- Closes two gaps around the cavity block of a vehicle plug: to the header's collar, and to the plug's own outer housing.
- Seat on the block: 40.5 x 16.8 mm, corners R2.
- Along the mating axis, from the plug's front: room from 14.6 to 20.3 mm, between a spacer's skirt and a wall.
- Header collar, bore 43.7 x 20.0 mm, covers 15 to 17.4 mm when mated, and slides on and off.
- Housing socket, the same bore, from 18.7 to 20.3 mm.
- IPX7, -40 to +105 °C.
- Fitted by stretching over the block from the rear; 500,000 a year.

Both bores lie 1.6 mm outside the seat, so one ring can seal them with lips of one height. I make the lips 2.1 mm high when free: (2.1 - 1.6) / 2.1 = 24 % squeeze, which leaves something for tolerances and for set over the years. Two lips, at 15.4 and 16.8 mm, meet the header's collar, and one at 19.6 mm lies in the socket.

Silicone stays soft at -40 °C and stands 105 °C. Liquid silicone moulding gives the ring in one shot. The lips are 0.8 mm wide with round tips, which let the collar slide over them and help them strip out of the cavity. The tool parts at the rear end face, so flash can't lie across a lip.

A 0.9 mm band joins the lips. The ring is 0.3 mm undersize on every side, so it grips its seat, and at 5.6 mm long it has 0.1 mm of play in its room.

CAD program (CadQuery, mm):

```python
"""Seal. The ring at its free size, before it is stretched onto its seat."""

import cadquery as cq

PLAY = 0.1
FLOOR = 20.3
BLOCK_Z = 8.4
SKIRT_END = 14.6
SEAT_X = 20.25
SEAT_R = 2
SEAL_FRONT, SEAL_BACK, SEAL_H, SEAL_STRETCH = SKIRT_END + PLAY, 0.9, 2.1, 0.3
LIP_Y, LIP_W = (15.4, 16.8, 19.6), 0.8  # two lips for the counterpart's collar and one for the socket

# The outline of the seal seat.
seat = (
    cq.Workplane("XZ", origin=(0, SEAL_FRONT, 0))
    .moveTo(0, BLOCK_Z)
    .lineTo(SEAT_X - SEAT_R, BLOCK_Z)
    .tangentArcPoint((SEAT_R, -SEAT_R))
    .lineTo(SEAT_X, SEAT_R - BLOCK_Z)
    .tangentArcPoint((-SEAT_R, -SEAT_R))
    .lineTo(SEAT_R - SEAT_X, -BLOCK_Z)
    .tangentArcPoint((-SEAT_R, SEAT_R))
    .lineTo(-SEAT_X, BLOCK_Z - SEAT_R)
    .tangentArcPoint((SEAT_R, SEAT_R))
    .close()
)

bore = BLOCK_Z - SEAL_STRETCH
back = bore + SEAL_BACK
shoulder = bore + SEAL_H - LIP_W / 2  # where a lip's round tip begins
root = 2 * PLAY

section = (
    cq.Workplane("YZ")
    .moveTo(SEAL_FRONT, bore)
    .lineTo(SEAL_FRONT, back)
    .lineTo(LIP_Y[0] - LIP_W / 2, back)
)
# the roots are rounded only between the lips
for y, next_y in zip(LIP_Y, LIP_Y[1:]):
    section = (
        section.lineTo(y - LIP_W / 2, shoulder)
        .tangentArcPoint((LIP_W, 0))
        .lineTo(y + LIP_W / 2, back + root)
        .tangentArcPoint((root, -root))
        .lineTo(next_y - LIP_W / 2 - root, back)
        .tangentArcPoint((root, root))
    )
section = (
    section.lineTo(LIP_Y[-1] - LIP_W / 2, shoulder)
    .tangentArcPoint((LIP_W, 0))
    .lineTo(LIP_Y[-1] + LIP_W / 2, back)
    .lineTo(FLOOR, back)
    .lineTo(FLOOR, bore)
    .close()
)

result = section.sweep(seat)
```
